A robot's gripper closes on 30 and 40 mm cubes with two fingers that must move as mirror images. You have the left one; the other is driven. Zero is its pivot, x outward, y rearward, in the open position.

It turns on a 4.2 mm steel post, 4 degrees further open and 47 degrees closed. The driven finger pivots at (-18, 0) and has a gear of 24 teeth, module 0.75, 4 mm high from its underside, with a gap facing you. Two plates, 8.3 mm apart, enclose the pivots.

A soft pad clips on near the tip. Its back runs forward and outward, 60 degrees from x. Its key is centred at (31.15, -35.67): 3.4 mm wide at the neck, 4.4 mm at 1.2 mm depth, 1.9 mm deep. Its lips grip a 7.7 mm thickness.

Should this finger alone meet the cube, it takes the servo's full 0.44 N m, or 10 N at the pad. Expect 2,000 a year, dry, ungreased.

Gear, bearing and lever can be one piece if the material slides dry, which points to moulded acetal. It runs straight on the steel post in a 4.44 mm bore.

An 18 mm centre distance and equal, opposite motion call for the same gear as the driven finger's: 24 teeth of module 0.75, 4 mm high, with a tooth towards it and 0.12 mm taken off for backlash. At 0.44 N m the tooth force is 49 N, and 49 / (4 × 0.75 × 0.34) = 48 MPa, but that holds for a full tooth with a rounded root. With a sharp root, the thinned tooth would be 1.19 mm thick there, and a load at its tip would put 45.7 N across it 1.57 mm further out: 6 × 45.7 × 1.57 / (4 × 1.19²) = 76 MPa. That is above acetal's yield of roughly 65 MPa, so the tooth roots have a 0.3 mm radius. The weakest section is then 1.24 mm thick and 1.40 mm from the load: 6 × 45.7 × 1.40 / (4 × 1.24²) = 62 MPa, which is just below yield and occurs only at stall. The driven finger's teeth take the same load, so its designer is asked for the same 0.3 mm radius.

The finger is 7.7 mm high, as the pad's lips need, which leaves 0.6 mm in all between the plates. It cranks outward and then back in to the pad's seat, so that the cube has room. A groove with the key's section runs through its full height.

Solid acetal this thick would sink, so pockets, four from above and two small ones from below, leave a 1.6 mm floor with 0.6 mm radii.

CAD program (CadQuery, mm):

```python
"""Left finger."""

import math
import cadquery as cq

SMALL_CLINCH_HOLE = 4.2
DRAFT = 1.0
MODULE = 0.75
FINGER_TEETH = 24
FINGER_H = 7.7
GEAR_H = 4
TOOTH_ROOT_R = 0.3  # with sharp roots, the teeth would yield when the servo stalls
POST_D = SMALL_CLINCH_HOLE
FINGER_FLOOR, FLOOR_R = 1.6, 0.6  # under the fingers' pockets, and the radius round it
PAD_AT, PAD_ANGLE = (29.9, -33.5), -60  # the pads are turned out until they are parallel on a 30 mm block


def outline(*corners):
    """A closed outline through corners (u, v) or (u, v, radius)."""
    if sum(a[0] * b[1] - b[0] * a[1] for a, b in zip(corners, corners[1:] + corners[:1])) < 0:
        corners = corners[::-1]
    points = [cq.Vector(c[0], c[1]) for c in corners]
    path = cq.Workplane("XY")
    for k, (corner, p) in enumerate(zip(corners, points)):
        go = path.lineTo if k else path.moveTo
        if len(corner) < 3:
            path = go(p.x, p.y)
            continue
        radius = corner[2]
        back = (points[k - 1] - p).normalized()
        on = (points[(k + 1) % len(points)] - p).normalized()
        half = back.getAngle(on) / 2
        setback = radius / math.tan(half)
        start, end = p + back * setback, p + on * setback
        middle = p + (back + on).normalized() * (radius * (1 / math.sin(half) - 1))
        path = go(start.x, start.y).threePointArc(middle, end)
    return path.close()


def polar(radius, angle):
    return radius * math.cos(math.radians(angle)), radius * math.sin(math.radians(angle))


def gear(teeth, phase, shift=0, backlash=0.12):
    """The outline of an involute spur gear of 20 degrees, with a tooth at the angle phase."""
    pitch = MODULE * teeth / 2
    base, root, tip = pitch * math.cos(math.radians(20)), pitch + (shift - 1.25) * MODULE, pitch + (shift + 1) * MODULE
    thickness = MODULE * (math.pi / 2 + 2 * shift * math.tan(math.radians(20))) - backlash
    roll = lambda r: math.tan(math.acos(base / r)) - math.acos(base / r)
    half = lambda r: math.degrees(thickness / (2 * pitch) + roll(pitch) - roll(max(r, base)))
    path = cq.Workplane("XY")
    for k in range(teeth):
        middle = phase + k * 360 / teeth
        rise, fall = ([polar(r, middle + s * half(r)) for r in (root, base, pitch + shift * MODULE, tip)] for s in (-1, 1))
        path = path.lineTo(*rise[0]) if k else path.moveTo(*rise[0])
        path = (
            path.lineTo(*rise[1])
            .threePointArc(rise[2], rise[3])
            .lineTo(*fall[3])
            .threePointArc(fall[2], fall[1])
            .lineTo(*fall[0])
        )
    wire = path.close().val()
    wire = wire.fillet2D(TOOTH_ROOT_R, [v for v in wire.Vertices() if v.Center().Length < root + 0.01])
    return cq.Workplane("XY").add(wire).toPending()


PAD_PLACE = cq.Plane(origin=(*PAD_AT, 0), xDir=(*polar(1, PAD_ANGLE), 0), normal=(0, 0, 1))

phase = 180

pad_seat = [PAD_PLACE.toWorldCoords((u, 0)).toTuple()[:2] for u in (8.7, -7.4)]
piece = (
    outline((0, 4.6), (12.5, 6.2, 3), (32.5, -5, 1), (42, -25, 1.5), (37.4, -41, 0.8), *pad_seat, (24, -13, 1.5), (10, -3.5, 2), (2, -4.4))
    .extrude(FINGER_H, taper=DRAFT / 2)
    .union(cq.Workplane("XY").circle(10 / 2).extrude(FINGER_H, taper=DRAFT / 2))
    .union(gear(FINGER_TEETH, phase).extrude(GEAR_H))
    .cut(cq.Workplane("XY").circle(POST_D / 2 + 0.12).extrude(FINGER_H))
)

pocket = outline((7, 3.5, 0.8), (12.2, 4.3, 1), (29.5, -5.4, 0.8), (24.3, -11, 0.8), (10.6, -1.8, 1), (7, -2.1, 0.8))
piece = piece.cut(pocket.extrude(FINGER_FLOOR - FINGER_H, taper=DRAFT).translate((0, 0, FINGER_H)))
for d, centre in ((7, (30.4, -12.7)), (7.4, (32.4, -21.4)), (5.6, (34.2, -29))):
    piece = piece.cut(
        cq.Workplane("XY", origin=(*centre, FINGER_H)).circle(d / 2).extrude(FINGER_FLOOR - FINGER_H, taper=DRAFT)
    )

# coring
for centre in ((38.5, -24.8), (35.9, -34.6)):
    piece = piece.cut(
        cq.Workplane("XY", origin=(*centre, 0)).circle(3.2 / 2).extrude(FINGER_H - FINGER_FLOOR, taper=DRAFT)
    )

floor_levels = (FINGER_FLOOR, round(FINGER_H - FINGER_FLOOR, 1))
piece = (
    piece.faces("|Z")
    .filter(lambda face: round(face.Center().z, 1) in floor_levels)
    .edges()
    .fillet(FLOOR_R)
)

pad_key = [(1.7, -0.2), (1.7, 0.6), (2.2, 1.2), (1.7, 1.9)]
piece = piece.cut(
    cq.Workplane(PAD_PLACE)
    .center(2.5, 0)
    .polyline(pad_key + [(-u, v) for u, v in pad_key[::-1]])
    .close()
    .extrude(FINGER_H)
)

result = piece
```
